Design the right-hand, locking door of a two-door cabinet on a vehicle's flank. x = 0 is the cabinet's middle, z the height above the floor, and depth is measured outward from the cabinet's front plane.

- Area to cover: x = 1.5 to 650, z = 42 to 396. The left door has a lip that reaches behind this one's edge, up to 2.8 deep.
- Hinge axis: x = 643, at depth 13. Fixed arms at z = 96 to 104 and 328 to 336 stand out of the front plane at x = 622 to 629 and hook outward to it. The door turns on pins in two steel lugs, 8 thick, which are made apart and welded inside its face just above the arms, at z = 104 to 112 and 336 to 344. The door must open by at least 100 degrees.
- A hollow rubber seal, 14 wide and 23 high, is stuck inside and should be squeezed by about a fifth.
- Flush lock: a 22 mm threaded barrel at x = 42, z = 181 and an M5 stud at z = 251.

Keep its face within 30 of the front plane. Dust, splashes and passing hands. 80 a year.

A flat sheet of this size would bow under the seal's pressure, so the door is a shallow tray: 1.5 mm DC01, laser-cut, with all four edges folded back, and powder-coated once the hinge lugs are welded in. It measures 648.5 x 354.

The seal sets the depth. Squeezed by a fifth it is 18.5 high; with the sheet's 1.5, the face stands 20 out from the cabinet. The rim is 17 deep, so 3 stay free behind it, and it just passes over the left door's lip.

On the hinge side the rim has two notches, 70 long and 2 deep, at z = 104 and 336. They let the door swing past the fixed arms before its rim meets them.

The lock needs a 22.3 hole for the barrel and a 5.5 hole for the stud, 70 above it.

The bends have an inside radius of 1.5, and the rims stop short of the corners so that they don't collide in folding. The rims' cut edges are chamfered by 0.4 before the door is coated. That includes the short ones, on the rims' ends at the four corners and at both ends of each notch: with only the long ones broken, sharp edges 14 long would stay at every corner, where passing hands reach them.

CAD program (build123d, mm):

```python
"""Right door, with its face on z = 0, its rim toward -z and y up.

The origin is the middle of its face: x = 325.75, z = 219 and depth 20 on the cabinet.
"""

from build123d import *

EDGE_BREAK = 0.4  # ground off the free cut edges of plates that are too large to tumble
CABINET_L = 1300
CABINET_LOW = 42
CABINET_TOP = 396
CABINET_H = CABINET_TOP - CABINET_LOW
DOOR_D = 17
DOOR_SEAM = 3
DOOR_T = 1.5
DOOR_W, DOOR_Z = (CABINET_L - DOOR_SEAM) / 2, (CABINET_LOW + CABINET_TOP) / 2
HINGE_ZS, HINGE_NOTCH = [104, 336], 70
LOCK_X = 42
LOCK_Z = 211
LOCK_BARREL = -30
LOCK_STUD = 40
BUTTON_HOLE = 22.3
CLEARANCE = {3: 3.4, 4: 4.5, 5: 5.5, 6: 6.6, 8: 9, 10: 11, 12: 13.5, 16: 17.5}
HIGH = (Align.CENTER, Align.CENTER, Align.MAX)


def folded(points, thickness, radius, plane=Plane.XY):
    """The section of a folded sheet: the points run along one face, and the metal lies to their left."""
    spots = [Vector(*p) for p in points]
    ways = [(b - a).normalized() for a, b in zip(spots, spots[1:])]
    lefts = [Vector(-w.Y, w.X) for w in ways]
    mitres = [lefts[0], *((a + b) / (1 + a.dot(b)) for a, b in zip(lefts, lefts[1:])), lefts[-1]]
    backs = [p + m * thickness for p, m in zip(spots, mitres)]
    with BuildSketch(plane) as section:
        Polygon(*spots, *backs[::-1], align=None)
        for face, back, a, b in zip(spots[1:], backs[1:], ways, ways[1:]):
            outer, inner = (face, back) if a.cross(b).Z > 0 else (back, face)
            fillet(section.vertices().sort_by_distance(inner)[0], radius)
            fillet(section.vertices().sort_by_distance(outer)[0], radius + thickness)
    return section.sketch


def sheet_sides(sheet):
    """The faces of both sides of a sheet, followed round its bends."""
    faces = sheet.faces().sort_by(SortBy.AREA)
    sides = faces[-2:]
    for side in sides:
        for edge in side.outer_wire().edges():
            sides.extend([f for f in faces if f not in sides and edge in f.edges() and f.normal_at(edge @ 0.5).get_angle(side.normal_at(edge @ 0.5)) < 1])
    return sides


def outline_edges(sheet):
    """The cut edges round a flat or folded sheet, on both its sides."""
    edges = [edge for side in sheet_sides(sheet) for edge in side.outer_wire().edges()]
    return ShapeList(edge for edge in edges if edges.count(edge) == 1)


def break_edges(edges, size):
    """Chamfers cut edges of the piece that is being built; a size of 0 leaves it as it comes from laser and brake."""
    if size:
        chamfer(edges, size)


edge = EDGE_BREAK
hinge = 1
edge = edge

bend = 2 * DOOR_T
with BuildPart() as tray:
    Box(DOOR_W - 2 * bend, CABINET_H - 2 * bend, DOOR_T, align=HIGH)
    for turn, reach, length in ((0, DOOR_W, CABINET_H), (90, CABINET_H, DOOR_W), (180, DOOR_W, CABINET_H), (270, CABINET_H, DOOR_W)):
        half = reach / 2
        rim = [(half, -DOOR_D), (half, 0), (half - 10, 0)]
        if turn == 0 and hinge < 0:  # the locked door shuts over this lip
            rim[0:1] = [(half + 12, -DOOR_D - 0.2), (half, -DOOR_D - 0.2)]
        with BuildPart(mode=Mode.PRIVATE) as flange:  # its edges are broken, ends and notches too, before it meets the next one at a corner
            extrude(folded(rim, DOOR_T, DOOR_T, Plane(Rot(0, 0, turn) * Plane.XZ.location)), amount=length / 2 - bend, both=True)
            with Locations(*[(hinge * DOOR_W / 2, z - DOOR_Z, -DOOR_D) for z in HINGE_ZS]):
                Box(4 * DOOR_T, HINGE_NOTCH, 4, mode=Mode.SUBTRACT)
            break_edges(outline_edges(flange.part), edge)
        add(flange.part)
    if hinge > 0:
        x, y = LOCK_X - (DOOR_W + DOOR_SEAM) / 2, LOCK_Z - DOOR_Z
        with Locations((x, y + LOCK_BARREL)):
            Hole(BUTTON_HOLE / 2)
        with Locations((x, y + LOCK_STUD)):
            Hole(CLEARANCE[5] / 2)

result = tray.part
```
